The scriber's force dial is a nut that screws down to squeeze a spring round the cutter shaft. We need the piece between dial and spring; its edge also shows the force.

Measured from the shaft's axis and the dial's lower face:
- Dial: 10 mm across, flat to 9.4 mm, with a 4.3 mm bore. It turns against this part.
- Spring: 8.5 mm outside, 6.1 mm inside. Its ground end sits 1.5 mm below the dial's face, and it does not turn.
- Shaft: 3.98 mm, sliding through without turning.
- Force scale: a brass blade whose nearest corner is 6.8 mm from the axis. Its marks are 1 mm apart, 10 N each, and are set out for an edge level with the dial's face.

The spring presses with up to 67 N. Expect glass dust and isopropanol wipes, and no regular greasing. We build 200 a year.

The dial rubs on this washer at every setting, so it is acetal, which slides dry on metal and stands isopropanol. Black acetal also shows up against the brass scale. At 200 a year it is turned from bar.

The spring's end covers 27.5 mm², so 67 N presses with 2.4 MPa, which is little for acetal.

The rim is 12 mm across. It stands 1 mm outside the dial, where it can be seen, and passes the scale's corner with 0.8 mm to spare. The body is 1.5 mm thick, more than one division of the scale. A 0.7 mm bevel on the spring's side thins the rim to 0.8 mm and leaves the upper edge, level with the dial's face, as the one to read.

A 5.9 mm pilot, 1 mm long, centres the spring. Without it the spring could slip about 1 mm sideways before touching the shaft. The 4.1 mm bore leaves the shaft 0.06 mm all round.

The part in FreeCAD (millimetres):

```python
"""Pointer washer. Bevelled on the spring's side, which leaves a thin edge to read.

Drawn upside down: z = 0 is the face the spring presses on, the pilot points up,
and the face that meets the dial is z = -1.5.
"""

import FreeCAD as App
import Part
from FreeCAD import Vector

POINTER_D = 12
POINTER_T = 1.5
POINTER_CHAMFER = 0.7
SPRING_PILOT_D = 5.9
POINTER_PILOT_L = 1
SHAFT_SLIP = 4.1


def spring_seat(d, thickness, pilot, bore):
    seat = Part.makeCylinder(d / 2, thickness, Vector(0, 0, -thickness))
    seat = seat.fuse(Part.makeCylinder(SPRING_PILOT_D / 2, pilot))
    hole = Part.makeCylinder(bore / 2, thickness + pilot + 2, Vector(0, 0, -thickness - 1))
    return seat.cut(hole).removeSplitter()


washer = spring_seat(POINTER_D, POINTER_T, POINTER_PILOT_L, SHAFT_SLIP)
rim = [
    e for e in washer.Edges
    if isinstance(e.Curve, Part.Circle)
    and abs(e.Curve.Radius - POINTER_D / 2) < 1e-4
    and abs(e.Curve.Center.z) < 1e-4
]
washer = washer.makeChamfer(POINTER_CHAMFER, rim)

result = washer
Part.show(result)
```
